A 27.7 mm motor sealed in a plastic housing gives off 5 W, which must reach the wet side walls; the same piece has to hold a circuit board over the motor. Datum: the motor's axis on the mounting plate, with y toward the battery. The motor stands face down, with a 10 mm pilot and two M2.5 screws at x ±8.5. At plate level the walls' inner faces are at x ±24.8 where y is 2; they run 5.7° off the y direction, widening toward +y, and lean inward by 5.2° with height. Soft thermal pads, 60 × 24 mm and 2 mm thick, fill the gap and should end up 1.5 mm thick. The board's underside is 67 mm up, with screws at x ±10.4, y 3.3. The air inside is dry, and 30,000 are needed a year.

Heat has to travel from the motor's face up both walls, so the piece is a strap of nearly pure aluminium, which conducts well and bends without cracking. It is clamped under the motor by the motor's own screws.

Each side rises in a 24 mm wide wing, bent 95.2° and turned 5.7° to lie parallel to the leaning wall, so the pad is squeezed evenly to 1.5 mm. At 1.9 mm thick a wing has 46 mm² of section. With 2.5 W at its foot, that costs about 2.5 K over the first 10 mm, and less higher up as the pad takes the heat away.

At the top each wing turns inward as a 10.5 mm ledge with a 1.8 mm hole for a tapping screw. The board lies on the ledges and holds the wings apart against the pads. The flat blank is pierced, blanked and formed over a mandrel.

The part in OpenSCAD (millimetres):

```openscad
// Heat spreader. Clamped under the motor's face; it leads the motor's 5 W through two gap pads to the wet wall. Origin under it,
// 30 from the motor's axis toward the battery: the axis stands at y -30 here, so add 30 to y for places from the axis.
// The board is screwed on its ledges, and holds the wings apart against the pads.

$fn = 96;
eps = 0.01;

LAMP_Z = 261;
PLATE_Z = 201;
PLATE_T = 3;
MODULE = 0.6;
PINION_TEETH = 20;
GEAR_TEETH = 80;
MOTOR_Y = -MODULE * (PINION_TEETH + GEAR_TEETH) / 2;
MOTOR_HOLES = 17;
MOTOR_PILOT = 10;
BOARD_Z = LAMP_Z + 10;

SPREADER_T = 1.9;
SPREADER_Z = PLATE_Z + PLATE_T;
WING_HALF = 12;
WING_BEND = 95.2;
WING_R = 2;
WING_X = 23.25;  // the outer corner of the lower bend: the wing lies along the housing's wall
WING_Y = -28;
WING_SKEW = 5.7;
WING_TIP = [(BOARD_Z - SPREADER_Z) / tan(WING_BEND), BOARD_Z - SPREADER_Z];  // the outer corner of the upper bend, from which a ledge turns in under the board
WING_SETBACK = (WING_R + SPREADER_T) * tan(WING_BEND / 2);
LEDGE_SETBACK = (WING_R + SPREADER_T) * tan((180 - WING_BEND) / 2);
LEDGE_L = 10.5;
LEDGE_HOLE_AT = 6.8;
LEDGE_HOLE = 1.8;
SPREADER_HOLES = [
    [0, MOTOR_Y, MOTOR_PILOT + 0.2],
    [MOTOR_HOLES / 2, MOTOR_Y, 2.8],
    [-MOTOR_HOLES / 2, MOTOR_Y, 2.8]
];

// The whole outline from its right half.
function symmetric(half) =
    concat(half, [for (k = [len(half) - 1 : -1 : 0]) [-half[k].x, half[k].y]]);

// A point of the wing's frame, seen from above.
function on_wing(x, y) = [
    WING_X + x * cos(WING_SKEW) + y * sin(WING_SKEW),
    WING_Y - x * sin(WING_SKEW) + y * cos(WING_SKEW)
];

function arc(centre, r, from, to, steps = 24) =
    [for (k = [0 : steps])
        let (a = from + (to - from) * k / steps)
        centre + r * [cos(a), sin(a)]];

module both_sides() {
    children();
    mirror([1, 0, 0]) children();
}

// The flat sheet, out to this distance along each wing.
module spreader_outline(reach) {
    polygon(symmetric([
        [8, MOTOR_Y - 12.5],
        on_wing(-WING_SETBACK - 3, -WING_HALF),
        on_wing(reach, -WING_HALF),
        on_wing(reach, WING_HALF),
        on_wing(-WING_SETBACK - 3, WING_HALF),
        [8, MOTOR_Y + 13.5]
    ]));
}

// The bent strip in (x, z): the foot, the wing and the ledge.
module wing_profile() {
    lower = [-WING_SETBACK, WING_R + SPREADER_T];
    upper = WING_TIP - [LEDGE_SETBACK, WING_R + SPREADER_T];
    lean = WING_BEND - 90;
    polygon(concat(
        [[-WING_SETBACK - 1, 0]],
        arc(lower, WING_R + SPREADER_T, -90, lean),
        arc(upper, WING_R + SPREADER_T, lean, 90),
        [WING_TIP - [LEDGE_L, 0], WING_TIP - [LEDGE_L, SPREADER_T]],
        arc(upper, WING_R, 90, lean),
        arc(lower, WING_R, lean, -90),
        [[-WING_SETBACK - 1, SPREADER_T]]
    ));
}

module wing() {
    translate([WING_X, WING_Y, 0])
        rotate([0, 0, -WING_SKEW])
            difference() {
                rotate([90, 0, 0])
                    linear_extrude(2 * WING_HALF, center = true)
                        wing_profile();
                translate([WING_TIP.x - LEDGE_HOLE_AT, 0, WING_TIP.y - SPREADER_T - 1])
                    cylinder(d = LEDGE_HOLE, h = SPREADER_T + 1 + eps);
            }
}

module spreader() {
    linear_extrude(SPREADER_T)
        difference() {
            spreader_outline(-WING_SETBACK - 0.5);
            for (hole = SPREADER_HOLES)
                translate([hole[0], hole[1]])
                    circle(d = hole[2]);
        }
    both_sides() wing();
}

spreader();
```
